- Lines the opening in a pool robot's curved shell round a water outlet that the owner turns to steer.
- Datum: the pump's middle, counted outward along its axis.
- Screwed to two pillars that end at 93.5 mm, 34 mm either side of the axis.
- Outlet ring: a 56 mm sleeve with snap barbs 57.6 mm across, which need an edge to hook behind at 88.5. Its flange is 73 mm across. The chin under its flap reaches 41 mm from the axis at 121, and the flap's legs sweep to 42.4 mm at 130.
- A soft washer is squeezed between this part, at 96, and the ring, at 98.
- The ring's pointer reaches 42 mm from the axis and must stop 40 degrees either side of upright.
- Shell opening: an oval, 97 x 99 mm seen from above, in a 3 mm skin. Its centre lies 136.5 mm out, and its 99 mm run along the axis.
- The setting must be readable. Sun and pool water; 40,000 a year, one at each end of the pump.

One ASA moulding serves as trim, bearing and scale. A funnel with 2 mm walls opens from 75 mm at its floor to 86 mm, which clears the 73 mm flange by 1.5 mm and the sweep of the flap's legs by 0.4 mm. At the top the sloping skin cuts the funnel low, so the pointer passes over its edge. Its rim follows the shell's skin and sits flush, 0.5 mm inside the opening. The pump joins two liners whose far edges lie 372 mm apart, and a moulded shell varies by some 0.1% either way, or 0.4 mm, over that length. A gap of 0.15 mm would leave them 0.3 mm of play, too little for the shell alone; 0.5 mm a side gives 1 mm, of which 0.6 mm is left for the pump's own share.

A collar with a 56.4 mm bore runs back from the floor and ends at 88.5, which gives the ring's barbs their edge. The washer seats on the flat face at 96. Two small blocks in the funnel stop the pointer at 40 degrees, and grooves 0.5 mm deep mark every 10 degrees, so the scale can't rub off like print. Everything is drawn along the pump's axis, so the mould needs no slides.

The model, in CadQuery:

```python
"""Outlet liner. The grey funnel round an outlet, drawn in its place at the robot's front; its rim lies flush in the shell and carries the steering scale.

z counts up from the pool floor. The pump's middle lies at (0, 0, 191), and outward along its axis is -y.
"""

import math
import cadquery as cq

SIDES = (-1, 1)
DRAFT = 1  # degrees, on moulded walls
CLEAR_D = 3.3
WALL, HALF_W, POLE_Z, ROW_STEP = 3, 130, 50, 15
SKIN = [  # radius in the middle, radius at the side, height of the spine, its half width, radius of the shoulder
    (165, 132, 23, 62, 20),
    (168, 138, 26, 63, 19),
    (177, 153, 26, 64, 19),
    (189, 174, 15, 64, 20),
    (199, 192, 8, 64, 16),
    (202, 199, 5, 59, 12),
    (202, 197, 3, 48, 9),
]
SPINE_STEP, SPINE_EDGE = 2.5, 10
RIB_X, RIB_HALF, RIB_H, RIB_END, RIB_SWEEP = 87, 16, 4.5, 72, 10  # the long rib on each flank ends at RIB_END degrees
SEAM_Z = 75
SEAM_TOP = 163
SEAM_END = 184
SEAM_R = (SEAM_END**2 + (SEAM_TOP - SEAM_Z) ** 2) / (2 * (SEAM_TOP - SEAM_Z))
OVAL_Y, OVAL_L, OVAL_W, OVAL_GAP = 136.5, 49.5, 48.5, 0.5  # the outlet's opening, seen from above, and the rim's gap in it
PUMP_Z = 191
PILLAR_X = 34
LINER_BACK, LINER_FACE, LINER_R0, LINER_R1, LINER_KNEE, LINER_WALL, LINER_HOLE = 93.5, 96, 37.4, 42.8, 128, 2, 28.2
RING_R = 36.4
STEER = 40
SNAP_AT = 88.5


def sin(degrees):
    return math.sin(math.radians(degrees))


def cos(degrees):
    return math.cos(math.radians(degrees))


def tan(degrees):
    return math.tan(math.radians(degrees))


def ease(t):
    t = min(max(t, 0), 1)
    return t * t * (3 - 2 * t)


def skin_row(angle):
    """The row of SKIN at any angle, on a smooth curve through the listed ones."""
    rows = [SKIN[1], *SKIN, [2 * b - a for a, b in zip(*SKIN[-2:])]]
    k = min(int(abs(angle) / ROW_STEP), len(SKIN) - 2)
    t = abs(angle) / ROW_STEP - k
    return [b + t * (c - a + t * (2 * a - 5 * b + 4 * c - d + t * (3 * (b - c) + d - a))) / 2 for a, b, c, d in zip(*rows[k:k + 4])]


def skin_radius(x, angle):
    """Distance of the shell's top from the pole: the crowned flank, the spine and the rib."""
    middle, side, spine, half, _ = skin_row(angle)
    x, full = abs(x), 1 - (1 - min(max((RIB_END - abs(angle)) / 18, 0), 1)) ** 2
    flank = middle - (middle - side) * (x / HALF_W) ** 2
    spine = SPINE_STEP * ease((half - x) / SPINE_EDGE + 0.5) + (spine - SPINE_STEP) * max(1 - (x / half) ** 2, 0) ** 1.5
    off = (x - RIB_X + RIB_SWEEP * (angle / RIB_END) ** 4) / (RIB_HALF * (0.6 + 0.4 * full))
    return flank + spine + RIB_H * full * max(1 - off * off, 0) ** 2


def skin_section(angle, depth):
    """The shell's section at an angle from the crown, depth under its outside."""
    shoulder = skin_row(angle)[4]
    flat, points = HALF_W - shoulder, []
    for k in range(29):
        points.append((flat * k / 28, skin_radius(flat * k / 28, angle)))
    for turn in (15, 30, 45, 60, 75, 90):
        x = flat + shoulder * sin(turn)
        points.append((x, skin_radius(x, angle) - shoulder * (1 - cos(turn))))
    points += [(HALF_W, points[-1][1] - drop) for drop in (4, 9, 16, 26, 40)]
    points = [(-x, r) for x, r in points[:0:-1]] + points

    def place(x, r):
        y, z = r * sin(angle), POLE_Z + r * cos(angle)
        over_seam = z - SEAM_TOP + SEAM_R - math.sqrt(SEAM_R**2 - y * y)
        return cq.Vector(x * (1 - over_seam * tan(1.5) / HALF_W), y, z)

    under = []
    for k, (x, r) in enumerate(points):
        (x0, r0), (x1, r1) = points[max(k - 1, 0)], points[min(k + 1, len(points) - 1)]
        step = math.hypot(x1 - x0, r1 - r0)
        under.append(place(x + depth * (r1 - r0) / step, r - depth * (x1 - x0) / step))
    steps = [14, 10, 7, 5, 4] + [4] * 68 + [4, 5, 7, 10, 14]
    top = cq.Edge.makeSpline(under, parameters=[float(sum(steps[:k])) for k in range(len(under))])
    a, b = (cq.Vector(p.x, (20 - depth) * sin(angle), POLE_Z + (20 - depth) * cos(angle)) for p in (under[-1], under[0]))
    return cq.Wire.assembleEdges([top, cq.Edge.makeLine(under[-1], a), cq.Edge.makeLine(a, b), cq.Edge.makeLine(b, under[0])])


def dome(depth):
    """The solid under the shell's skin, depth inside it."""
    return cq.Workplane(obj=cq.Solid.makeLoft([skin_section(angle, depth) for angle in range(-88, 89, 4)]))


def oval(end, less=0):
    """The upright opening for the outlet at one end."""
    full = lambda v, a: math.copysign(abs(v) ** (2 / (2.5 if a > 180 else 2.1)), v)  # fuller toward the crown
    points = [((OVAL_W - less) * full(cos(a), a), end * (OVAL_Y + (OVAL_L - less) * full(sin(a), a))) for a in range(10, 360, 20)]
    return cq.Workplane("XY", origin=(0, 0, 125)).spline(points, periodic=True, makeWire=True).extrude(130)


def front(out):
    """A workplane across the pump's axis, out from its middle."""
    return cq.Workplane("XZ", origin=(0, -out, PUMP_Z))


def turned(body, angle):
    """The body turned about the pump's axis."""
    return body.rotate((0, 0, PUMP_Z), (0, -1, PUMP_Z), angle)


def liner_cone(more, start):
    grow = lambda s: LINER_R0 + more + (LINER_R1 - LINER_R0) * (s - LINER_FACE) / (LINER_KNEE - LINER_FACE)
    knee = (LINER_R1 + more, LINER_KNEE)
    section = (
        cq.Sketch()
        .polygon([(0, start), (grow(start), start), knee, (LINER_R1 + more + 0.8, 200), (0, 200), (0, start)])
        .vertices(cq.selectors.NearestToPointSelector((*knee, 0)))
        .fillet(60 + more)
    )
    plane = cq.Plane(origin=(0, 0, PUMP_Z), xDir=(1, 0, 0), normal=(0, 0, -1))  # its y points outward
    return cq.Workplane(plane).placeSketch(section).revolve(360, (0, 0, 0), (0, 1, 0))


skin = dome(0)
cup = liner_cone(LINER_WALL, LINER_BACK)

# the mark at the bottom of the rim
ticks = cq.Workplane("XY", origin=(-0.4, -OVAL_Y - OVAL_L, PUMP_Z - LINER_R1 - 4.5)).box(0.8, 12, 4.5, centered=False)
for a in range(-30, 31, 10):  # they stop short of the rim's edge
    back = LINER_BACK - 2.5 - 2 * (a % 20 == 0)
    ticks = ticks.union(turned(front(back).center(0, 40).rect(0.8, 20).extrude(LINER_FACE + 2 - back), a))

liner = (
    oval(-1, OVAL_GAP)
    .union(cup)
    .intersect(skin)
    .cut(dome(WALL).cut(cup))
    .cut(liner_cone(0, LINER_FACE))
    .cut(ticks.cut(skin.translate((0, 0, -0.5))))
)

for side in SIDES:  # the pointer's stops
    stop = front(LINER_FACE - 1).center(side * 2.2, RING_R + 1.7).rect(2.6, 2.7).extrude(9, taper=DRAFT)
    liner = liner.union(turned(stop, -side * STEER))

# the ring snaps behind this collar
collar_r, collar_l = LINER_HOLE + LINER_WALL, LINER_BACK + 1 - SNAP_AT
collar = cq.Solid.makeCone(
    collar_r, collar_r - collar_l * tan(DRAFT), collar_l, cq.Vector(0, -LINER_BACK - 1, PUMP_Z), cq.Vector(0, 1, 0)
)
bore_l = LINER_FACE - SNAP_AT
bore = cq.Solid.makeCone(
    LINER_HOLE, LINER_HOLE + bore_l * tan(DRAFT), bore_l, cq.Vector(0, -SNAP_AT, PUMP_Z), cq.Vector(0, -1, 0)
)
screws = front(LINER_BACK - 0.01).pushPoints([(side * PILLAR_X, 0) for side in SIDES]).circle(CLEAR_D / 2).extrude(3)
liner = liner.union(cq.Workplane(obj=collar)).cut(cq.Workplane(obj=bore)).cut(screws)

result = liner
```
